The floor plate under a small vehicle's battery must come off from below. This part gives its screws something to hold in, under a thin-walled frame tube. 40 a year are needed.

Interfaces, measured from the middle of the tube's flat underside:
- the tube is mild steel, 40 mm wide, 250 mm long, with a 2 mm wall;
- the floor plate is 4 mm thick, and its top face lies 10 mm below the datum;
- the plate has 9 mm holes 85 mm to each side, on the tube's centre line, for M8 button screws 12 mm long.

Each screw carries up to 200 N downward when the wheels hit a bump. The place is wet and gritty, and the plate is removed now and then for service.

An M8 thread has a pitch of 1.25 mm, so the tube's own 2 mm wall would hold fewer than two turns. The bar supplies the missing depth. It fills the 10 mm between tube and plate, and a 12 mm screw through the 4 mm plate engages 8 mm, one full diameter. The tip stops 2 mm short of the tube.

Flat bar of 40 × 10 mm in S235 comes in the right section, so the work is one saw cut at 250 mm and two M8 holes tapped right through, 170 mm apart. The length matches the tube, so welds can run along both edges. At 200 N a screw, strength is no issue. The bar is coated with the frame.

The model, in build123d:

```python
"""Belly bar. Its origin is the middle of its underside, 10 mm below the tube's underside; z points up."""

from build123d import *

TUBE = 40
BAR_T = 10
RAIL_X = 85
CROSS_L = 250


def holed_plate(size, corner, *holes):
    """A flat plate on z = 0; each entry of holes is a diameter and its places."""
    with BuildPart() as plate:
        with BuildSketch():
            RectangleRounded(size[0], size[1], corner) if corner else Rectangle(size[0], size[1])
            for d, places in holes:
                with Locations(*places):
                    Circle(d / 2, mode=Mode.SUBTRACT)
        extrude(amount=size[2])
    return plate.part


result = holed_plate((CROSS_L, TUBE, BAR_T), 0, (8, [(-RAIL_X, 0), (RAIL_X, 0)]))
```
